Two hot-swap power supplies sit side by side in a server's rear corner, and this part divides their bays. It guides both and holds the right-hand one's latch.

Datum: the floor's top and the supplies' rear faces. The floor is 1.0 mm steel, and the bay's roof, 0.8 mm thick, has its underside 40.8 mm up. Both have slots 10.6 x 1.2 mm on one line, centred 21, 91 and 161 mm ahead of the rear faces. From that line the right supply's side is 0.8 mm away and the left one's 4.3 mm. Supplies are 185 mm long and 40 mm high. The latch stands 1.55 mm out from the right supply, 9.5 to 20.5 mm up and from 12.5 to 6 mm ahead of the rear face. It must hold against a 50 N pull. A circuit board begins 187 mm ahead. Make 3,000 yearly.

The slots let a plain sheet stand between floor and roof on tabs, three above and three below, each 10 mm long. Once the roof is on, the sheet is trapped and needs no screws.

I use 1.0 mm galvanised steel. Its right face is then 0.3 mm from the right supply, but its left face is 3.8 mm from the other one. Two long ribs pressed 3.5 mm to the left bring that gap to 0.3 mm as well, and they stiffen the sheet. Their walls slope at 45° so that the metal can stretch into them.

The latch gets a window 12 mm high, from 13 to 5.4 mm ahead of the rear face, which leaves 0.6 mm of play behind the catch. The strip behind it is 5.4 mm deep. With 50 N at the middle of 12 mm it bends with 150 Nmm, or 31 MPa.

A turret punch cuts the outline and forms the ribs, so 3,000 a year need no die of their own.

The model, in CadQuery:

```python
"""Partition.

Z = 0 is the floor's underside, so the floor's top is at Z = 1.0. The supplies' rear
faces are at Y = 816, and ahead is -Y. X runs from the server's middle to the right,
as seen from the front.
"""

import cadquery as cq

PAN_T = 1.0
SHEET = 0.8
SUPPLY_FACE = 816
SUPPLY_L = 185
SUPPLY_END, CAGE_TOP, PARTITION_X, PARTITION_TABS = SUPPLY_FACE - SUPPLY_L, 42.6, 144.1, (655, 725, 795)
RIB_Y = (640, 800)
PARTITION_RIBS = (12, 31)
PARTITION_RIB = (144, 3, 3.5)


def window(u, v):
    """A sheet-thick plate in the partition's plane, u along Y and v along Z."""
    return (
        cq.Workplane("YZ", origin=(PARTITION_X, 0, 0))
        .center(sum(u) / 2, sum(v) / 2)
        .rect(u[1] - u[0], v[1] - v[0])
        .extrude(PAN_T)
    )


def ribs(plane, points, length, width, h, level=0):
    """Long embosses, rising from the face in plane."""
    return (
        cq.Workplane(plane)
        .workplane(offset=level)
        .pushPoints(points)
        .slot2D(length + 2 * h, width + 2 * h)
        .extrude(h, taper=45)
    )


wall = window((SUPPLY_END + 1, SUPPLY_FACE), (PAN_T, CAGE_TOP - SHEET))
for y in PARTITION_TABS:
    wall = wall.union(window((y - 5, y + 5), (0.1, CAGE_TOP)))

latch_slot = window((SUPPLY_FACE - 13, SUPPLY_FACE - 5.4), (10, 22))
wall = wall.cut(latch_slot)

face = cq.Plane(origin=(PARTITION_X, 0, 0), xDir=(0, -1, 0), normal=(-1, 0, 0))
rib_points = [(-sum(RIB_Y) / 2 + 2, z) for z in PARTITION_RIBS]
wall = wall.union(ribs(face, rib_points, *PARTITION_RIB))
wall = wall.cut(ribs(face, rib_points, *PARTITION_RIB, level=-PAN_T))

result = wall
```
